This bracket carries a servo motor's output bearing and bolts the motor to its machine. Distances run rearward from the mounting face.

- Machine: 100 mm square pad, 95 H7 bore, four M8 on a 115 mm circle on the diagonals, screwed from behind.
- Bearing: 42 mm outside, 12 wide, front face at 6 mm. A 27 mm circlip turns in front of it, from 4.8 mm.
- Shaft: 20 mm. Its V-ring runs on a face at 2 mm, 28 mm across.
- A flat keeper clamps the bearing's rear face with three M3 screws from the front, on a 26 mm radius, 4 kN in all.
- Frame: 88 H6 bore, front face at 15 mm. Four M4 bolts at x ±28.5, y ±45 reach forward to 6.8 mm.
- Winding insulator: 82.8 mm across, reaching forward to 21 mm.
- Loads: 427 N radial, 280 N axial.
- IP44; 20,000 a year.

At 20,000 a year a die pays, so I cast it in A380 with stock on the faces that the lathe finishes. The bearing seat and the 87.96 mm spigot both open to the rear, so one chucking can cut them true to each other.

A 4 mm web with six ribs on each side carries the bearing load to the rim. The hub ends at 17.6 mm, 0.4 mm short of the bearing's rear face, so the keeper presses on the ring and not on the hub. A 37 mm recess leaves the circlip free and still gives the outer ring a 2.5 mm shoulder.

The spigot is 6 mm long with an O-ring groove, and a chamfer in its mouth clears the winding insulator. The M4 threads are blind and lie outside the O-ring, so they need no seal. Behind the 10 mm flange the corners are relieved for the M8 heads, and pockets from the front core out the thick corners.

The model, in build123d:

```python
"""Front bracket."""

import math
from build123d import *

SQUARE = 100
HALF = SQUARE / 2
FLANGE_T, FLANGE_R = 10, 9
MOUNT_CIRCLE, MOUNT_D = 115, 9
PILOT_D, PILOT_H = 95, 3
LUG_X, LUG_Y = 32.5, 32  # where the flats end at the corner reliefs
RELIEF_R, LUG_R = 8, 1.2
BOLT_X, BOLT_Y = 28.5, 45  # through bolts
LEAD_IN = 0.5
STOCK = 0.5  # on cast faces that are machined
DRAFT_OUT, DRAFT_IN = 1.5, 3
CAST_R, RIB_T, RIBS = 1, 3, 6
PITCH = {2: 0.4, 2.5: 0.45, 3: 0.5, 4: 0.7, 5: 0.8}
CLEAR = {2: 2.2, 2.5: 2.9, 3: 3.4, 4: 4.5}
FRAME_AT = 15
STATOR_D = 88
SPIGOT_L, SPIGOT_PLAY = 6, 0.04
GLAND_DEPTH = 1.15
GLAND_W = 2.15
GLAND_FROM = 1.5
FRONT_BEARING = (20, 42, 12, 27)  # 6004; its journal gives the shaft end a 2 mm shoulder
FRONT_BEARING_AT = 6
KEEPER_SCREW_R = 26
KEEPER_AT = FRONT_BEARING_AT + FRONT_BEARING[2]
KEEPER_GAP = 0.4
FRONT_WEB_AT, WEB_T = 7, 4
FRONT_HUB_R, FRONT_RIM_R, PILOT_IN_R = 25.5, 41, 44.5
FENCE_RELIEF = 1.5  # cast chamfer in the spigot's mouth; it clears the front insulator's fence on the longest stack
NOSE_AT, NOSE_T, NOSE_HOLE_D, CLIP_ROOM_D = 2, 2.2, 21, 37  # the V-ring and the keeper's screws bear on the nose
BOSS_D = 7.5  # round screws
HUB_FACE_R = KEEPER_SCREW_R + BOSS_D / 2 + 1
BOLT_THREAD = 9.5
POCKET_DEPTH, POCKET_OUT, POCKET_FROM, POCKET_R = 11, 48, 15, 1  # they core the flange's corners from the front
SIDE_POCKET_TIP, TOP_POCKET_TIP, ROUND_POCKET, ROUND_POCKET_D = (39, 30), (25, 42), (31.5, 40), 4.5
UP = (Align.CENTER, Align.CENTER, Align.MIN)
DOWN = (Align.CENTER, Align.CENTER, Align.MAX)


def polar(radius, angle):
    return radius * math.cos(math.radians(angle)), radius * math.sin(math.radians(angle))


def lean(height, angle):
    return height * math.tan(math.radians(angle))


def facing_front(z):
    return Plane(origin=(0, 0, z), x_dir=(-1, 0, 0), z_dir=(0, 0, -1))


def drill_depth(size, thread):
    """A blind hole is drilled three pitches deeper than it is tapped."""
    return thread + 3 * PITCH[size]


MOUNT_HOLES = [polar(MOUNT_CIRCLE / 2, 45 + 90 * k) for k in range(4)]
BOLTS = [(sx * BOLT_X, sy * BOLT_Y) for sy in (1, -1) for sx in (-1, 1)]
KEEPER_SCREWS = [polar(KEEPER_SCREW_R, 90 + 120 * k) for k in range(3)]


def rounded_polygon(corners, plane=Plane.XY):
    """A face from corners (u, v) or (u, v, radius)."""
    with BuildSketch(plane) as face:
        with BuildLine():
            Polyline([corner[:2] for corner in corners], close=True)
        make_face()
        for radius in sorted({corner[2] for corner in corners if len(corner) > 2}):
            spots = [corner[:2] for corner in corners if corner[2:] == (radius,)]
            fillet([v for v in face.vertices() if any(math.dist((v.X, v.Y), spot) < 1e-6 for spot in spots)], radius)
    return face.sketch


def half_section(corners):
    """A face of (radius, z) corners, to be revolved about z."""
    return rounded_polygon(corners, Plane.XZ)


def all_round(quarter):
    """An outline from its first quarter, mirrored about both axes."""
    half = quarter + [(-x, y, *r) for x, y, *r in reversed(quarter)]
    return half + [(x, -y, *r) for x, y, *r in reversed(half)]


CORNER_RELIEF = [(HALF, LUG_Y, LUG_R), (LUG_X, LUG_Y, RELIEF_R), (LUG_X, HALF, LUG_R)]
BRACKET_OUTLINE = all_round(CORNER_RELIEF)
CORNER_REACH = HALF * math.sqrt(2)


def spigot_cut(bore, face, way):
    """What the lathe takes from a bracket's joint face, spigot and O-ring groove; the spigot points along way."""
    r, root = (bore - SPIGOT_PLAY) / 2, bore / 2 - GLAND_DEPTH
    steps = [
        (CORNER_REACH, 0), (r, 0), (r, GLAND_FROM), (root, GLAND_FROM), (root, GLAND_FROM + GLAND_W), (r, GLAND_FROM + GLAND_W),
        (r, SPIGOT_L - LEAD_IN), (r - LEAD_IN, SPIGOT_L), (0, SPIGOT_L), (0, SPIGOT_L + 1), (CORNER_REACH, SPIGOT_L + 1),
    ]
    return half_section([(radius, face + way * z) for radius, z in steps])


def radial_ribs(plane, inner, outer, first):
    with BuildSketch(plane) as ribs:
        with PolarLocations((inner + outer) / 2, RIBS, first):
            Rectangle(outer - inner, RIB_T)
    return ribs.sketch


def flange_pockets():
    side = [(POCKET_OUT, POCKET_FROM), (POCKET_OUT, SIDE_POCKET_TIP[1]), SIDE_POCKET_TIP]
    top = [(POCKET_FROM, POCKET_OUT), TOP_POCKET_TIP, (TOP_POCKET_TIP[0], POCKET_OUT)]
    face = Plane.XY.offset(-STOCK)
    with BuildPart() as pockets:
        for corners in (side, top):
            extrude(rounded_polygon([(*corner, POCKET_R) for corner in corners], face), amount=POCKET_DEPTH + STOCK, taper=DRAFT_IN)
        with BuildSketch(face), Locations(ROUND_POCKET):
            Circle(ROUND_POCKET_D / 2)
        extrude(amount=FLANGE_T - 2 + STOCK, taper=DRAFT_IN)
        mirror(about=Plane.YZ)
        mirror(about=Plane.XZ)
    return pockets.part


def front_casting():
    """The front bracket as it leaves the die, parted behind the ears."""
    front, rear, web_end = -PILOT_H - STOCK, FRAME_AT + SPIGOT_L + STOCK, FRONT_WEB_AT + WEB_T
    hub_end, seat_floor, nose, nose_end = KEEPER_AT - KEEPER_GAP + STOCK, FRONT_BEARING_AT + STOCK, NOSE_AT - STOCK, NOSE_AT + NOSE_T
    pilot_r, spigot_r, seat_r = PILOT_D / 2 + STOCK, STATOR_D / 2 + STOCK, FRONT_BEARING[1] / 2 - STOCK / 2
    relief = FENCE_RELIEF + STOCK
    with BuildPart() as casting:
        with BuildSketch(facing_front(FLANGE_T)):
            RectangleRounded(SQUARE, SQUARE, FLANGE_R)
        extrude(amount=FLANGE_T + STOCK, taper=DRAFT_OUT)
        extrude(rounded_polygon(BRACKET_OUTLINE, Plane.XY.offset(FLANGE_T)), amount=FRAME_AT + STOCK - FLANGE_T, taper=DRAFT_OUT)
        revolve(half_section([
            (0, front), (pilot_r - lean(PILOT_H, DRAFT_IN), front), (pilot_r, -STOCK),
            (spigot_r, FRAME_AT + STOCK), (spigot_r - lean(SPIGOT_L, DRAFT_OUT), rear), (0, rear),
        ]), Axis.Z)
        # recess in the front face, round the nose that the V-ring runs on
        revolve(half_section([
            (0, front), (PILOT_IN_R, front), (PILOT_IN_R - lean(FRONT_WEB_AT - front, DRAFT_IN), FRONT_WEB_AT, CAST_R),
            (FRONT_HUB_R, FRONT_WEB_AT, CAST_R), (FRONT_HUB_R - lean(FRONT_WEB_AT - nose, DRAFT_IN), nose), (0, nose),
        ]), Axis.Z, mode=Mode.SUBTRACT)
        # hollow behind the web, cored bearing seat and room for the circlip
        revolve(half_section([
            (0, rear), (FRONT_RIM_R + relief, rear), (FRONT_RIM_R - lean(relief, DRAFT_IN), rear - relief),
            (FRONT_RIM_R - lean(rear - web_end, DRAFT_IN), web_end, CAST_R),
            (FRONT_HUB_R, web_end, CAST_R), (FRONT_HUB_R - lean(hub_end - web_end, DRAFT_IN), hub_end), (seat_r, hub_end),
            (seat_r - lean(hub_end - seat_floor, DRAFT_IN), seat_floor, CAST_R), (CLIP_ROOM_D / 2, seat_floor),
            (CLIP_ROOM_D / 2 - lean(seat_floor - nose_end, DRAFT_IN), nose_end, CAST_R), (0, nose_end),
        ]), Axis.Z, mode=Mode.SUBTRACT)
        extrude(radial_ribs(facing_front(FRONT_WEB_AT), FRONT_HUB_R - 2, PILOT_IN_R + 1, 0), amount=FRONT_WEB_AT - NOSE_AT - STOCK, taper=DRAFT_IN)
        extrude(radial_ribs(Plane.XY.offset(web_end), FRONT_HUB_R - 2, FRONT_RIM_R + 1, 90), amount=FRAME_AT - web_end, taper=DRAFT_IN)
        # bosses for the keeper's screws, and seats for their sealing washers
        for plane, height in ((Plane.XY.offset(web_end), hub_end - web_end), (facing_front(FRONT_WEB_AT), FRONT_WEB_AT - nose)):
            with BuildSketch(plane):
                with PolarLocations(KEEPER_SCREW_R, len(KEEPER_SCREWS), 90):
                    Circle(BOSS_D / 2)
            extrude(amount=height, taper=DRAFT_IN)
        with BuildSketch(Plane.XY.offset(-STOCK)):  # cored mounting holes
            with Locations(MOUNT_HOLES):
                Circle((MOUNT_D - STOCK) / 2)
        extrude(amount=FLANGE_T + STOCK, taper=DRAFT_IN, mode=Mode.SUBTRACT)
        add(flange_pockets(), mode=Mode.SUBTRACT)
    return casting.part


pilot_r, seat_r, hub_end = PILOT_D / 2, FRONT_BEARING[1] / 2, KEEPER_AT - KEEPER_GAP
with BuildPart() as bracket:
    add(front_casting())
    # mounting face, pilot, and the nose's face for the V-ring and the sealing washers
    revolve(half_section([
        (0, NOSE_AT), (HUB_FACE_R, NOSE_AT), (HUB_FACE_R, -PILOT_H), (pilot_r - LEAD_IN, -PILOT_H), (pilot_r, LEAD_IN - PILOT_H),
        (pilot_r, 0), (CORNER_REACH, 0), (CORNER_REACH, -PILOT_H - 1), (0, -PILOT_H - 1),
    ]), Axis.Z, mode=Mode.SUBTRACT)
    revolve(spigot_cut(STATOR_D, FRAME_AT, 1), Axis.Z, mode=Mode.SUBTRACT)
    # shaft hole and bearing seat, H6
    revolve(half_section([
        (0, -1), (NOSE_HOLE_D / 2, -1), (NOSE_HOLE_D / 2, FRONT_BEARING_AT), (seat_r, FRONT_BEARING_AT), (seat_r, hub_end - LEAD_IN),
        (seat_r + LEAD_IN, hub_end), (HUB_FACE_R, hub_end), (HUB_FACE_R, hub_end + 1), (0, hub_end + 1),
    ]), Axis.Z, mode=Mode.SUBTRACT)
    with Locations(MOUNT_HOLES):
        Cylinder(MOUNT_D / 2, FLANGE_T, align=UP, mode=Mode.SUBTRACT)
    with Locations(KEEPER_SCREWS):
        Cylinder(CLEAR[3] / 2, KEEPER_AT, align=UP, mode=Mode.SUBTRACT)
    with Locations([(x, y, FRAME_AT) for x, y in BOLTS]):
        Cylinder(4 / 2, BOLT_THREAD, align=DOWN, mode=Mode.SUBTRACT)
        Cylinder((4 - PITCH[4]) / 2, drill_depth(4, BOLT_THREAD), align=DOWN, mode=Mode.SUBTRACT)

result = bracket.part
```
